- One sheet of the toothed inner core of a servo motor's stator; the stack is 75 mm long, and 12,000 stacks are built a year.
- Rotor: 26 mm across over its band, six poles, about 0.8 T in the air gap, up to 6,700 rpm (335 Hz).
- Coils: nine, one a tooth, wound from outside before the outer ring goes on.
- Outer ring: nine seats on a 45.6 mm diameter, at 30° and every 40°, cut to suit the tooth's width. The stack is pressed into them and must stay tight.
- Sheets must be insulated from each other. The winding reaches about 120 °C.

Winding from outside asks for teeth that are open outward yet hold together, so the sheet is a one-piece star. A bridge of about 0.54 mm joins neighbouring teeth at the bore. It leaks some flux, but saturates, and it spares the handling of nine loose teeth.

At 335 Hz, eddy currents call for thin sheet: 0.35 mm M270-35A with a phosphate coat. A progressive die pierces the bore and blanks the star.

The 27 mm bore leaves 0.5 mm of air round the rotor. Each tooth collects flux over 9.4 mm of bore, so a width of 4.6 mm runs at 0.8 × 9.4/4.6 = 1.6 T, near the steel's knee; a wider tooth would take room from the copper. The sides are parallel, since the tooth needs no more width outward. Shoes 8.4 mm wide gather the flux. The tips are arcs on 45.64 mm, 0.04 over the seats, for the press fit.

CAD program (CadQuery, mm):

```python
"""Tooth lamination."""

import math
import cadquery as cq

STATOR_D = 50
SLOTS = 9
SHEET = 0.35
STATOR_BORE = 27
TOOTH_W, STAR_D, SHOE_TOP, SHOE_HALF, BRIDGE, BRIDGE_HALF_ANGLE = 4.6, 45.6, 14.5, 4.2, 0.55, 2.5
STAR_FIT = 0.04
TOOTH_ANGLES = [30 + 360 / SLOTS * k for k in range(SLOTS)]


def polar(radius, angle):
    return radius * math.cos(math.radians(angle)), radius * math.sin(math.radians(angle))


def turn(x, y, angle):
    c, s = polar(1, angle)
    return x * c - y * s, x * s + y * c


def star_outline():
    """Nine teeth with their shoes, and a thin bridge from each to the next; the tips are arcs that press into the yoke."""
    bridge = polar(STATOR_BORE / 2 + BRIDGE, 180 / SLOTS - BRIDGE_HALF_ANGLE)
    half = [(STATOR_D / 2, TOOTH_W / 2), (SHOE_TOP, TOOTH_W / 2), (SHOE_TOP, SHOE_HALF), bridge]
    tooth = [(x, -y) for x, y in half[::-1]] + half
    points = [turn(x, y, a) for a in TOOTH_ANGLES for x, y in tooth]
    return cq.Sketch().polygon(points + points[:1]).circle((STAR_D + STAR_FIT) / 2, mode="i")


result = (
    cq.Workplane("XY")
    .placeSketch(star_outline())
    .extrude(SHEET)
    .faces(">Z")
    .workplane(origin=(0, 0, SHEET))
    .hole(STATOR_BORE)
)
```
